In a drill's motor housing, cooling air has to reach the middle of a 54 mm fan instead of slipping round its rim. Taking the motor axis and the housing's front face as datum, the fan's blades span radii of 12.8 to 26.8 mm and their rear edges lie 13.5 mm back; the room there is 62 mm wide, from 42.5 mm above to 30.6 mm below the axis, two ribs end 17 mm back at 45° below the axis, and two more, 8.1 mm thick, run outward at 45° from round screw bosses, 8.3 mm across, whose centres lie 25.6 mm up and 24 mm to each side. An M5 bolt crosses 33 mm up and 20.5 mm back and must not pull the housing's walls together, a 35.2 mm armature passes through at assembly, live windings lie close behind, and 100,000 are needed a year.

Live windings and warm air call for flame-retardant glass-filled nylon, injection moulded. The body is a plate 1.8 mm thick that rests on the two lower ribs, 1.7 mm behind the blades.

Its hole is 40 mm across. That passes the armature with 2.4 mm to spare all round and still covers the outer 6.8 mm of the blades, where air would otherwise leak back.

A cross bar on the rear face takes the bolt through a 5.2 mm hole. The bar follows the housing's inside with about 0.1 mm of clearance, so the walls meet it as soon as the bolt is tightened, and the bolt in turn keeps the baffle in place. Two slots, 8.8 mm wide, let the upper ribs and their bosses through.

The model, in CadQuery:

```python
"""Baffle.

The origin lies on the motor axis in the plate's rear face, 17 mm behind the housing's front face; x points down, z toward the fan.
"""

import math
import cadquery as cq

MOUTH = (0, -45.5, 33.5, 34, -3, 2.8, 2.4)
BOLT_X = -33
BOLT_Z = -20.5
BAFFLE_Z, BAFFLE_T = -17, 1.8
TOP_SCREWS = [(-25.6, 24), (-25.6, -24)]


def oval(z, top, bottom, half, widest, full_top, full_bottom):
    """The outline that one row describes."""
    points = []
    for k in range(24):
        c, s = math.sin(k * math.pi / 12), -math.cos(k * math.pi / 12)
        n, reach = (full_bottom, bottom - widest) if c > 0 else (full_top, widest - top)
        r = (abs(c) ** n + abs(s) ** n) ** (-1 / n)
        points.append(cq.Vector(widest + reach * r * c, half * r * s, z))
    return cq.Wire.assembleEdges([cq.Edge.makeSpline(points, periodic=True, parameters=list(range(25)))])


def inset(row, by, z=None):
    return (row[0] if z is None else z, row[1] + by, row[2] - by, row[3] - by, *row[4:])


baffle = (
    cq.Workplane("XY")
    .add(oval(*inset(MOUTH, 3.6)))
    .toPending()
    .moveTo(0, 0)
    .circle(20)
    .extrude(BAFFLE_T)
)

# spacer between the housing's walls, round the cross bolt
spacer = (
    cq.Workplane("XY", origin=(BOLT_X, 0, BAFFLE_T))
    .rect(9.4, 60)
    .extrude(BOLT_Z - BAFFLE_Z - 4.6 - BAFFLE_T, taper=1)
)
walls = (
    cq.Workplane("XY")
    .add(oval(*inset(MOUTH, 3.12, -9)))
    .add(oval(*inset(MOUTH, 3, BAFFLE_T)))
    .toPending()
    .loft(ruled=True)
)
baffle = baffle.union(spacer.intersect(walls))

# the middle of a rib, 15 long, from each of these screws out into the wall
for x, y in TOP_SCREWS:
    angle = math.copysign(135, y)
    middle = (
        x + 7.5 * math.cos(math.radians(angle)),
        y + 7.5 * math.sin(math.radians(angle)),
        BAFFLE_T,
    )
    rib = cq.Workplane("XY", origin=middle).slot2D(15 + 8.8, 8.8, angle).extrude(-11, taper=-0.6)
    baffle = baffle.cut(rib)

bolt_core = (
    cq.Workplane("XZ", origin=(BOLT_X, 0, BOLT_Z - BAFFLE_Z))
    .circle(5.2 / 2)
    .extrude(40, taper=-0.55)
)
baffle = baffle.cut(bolt_core).cut(bolt_core.mirror("XZ"))

result = baffle
```
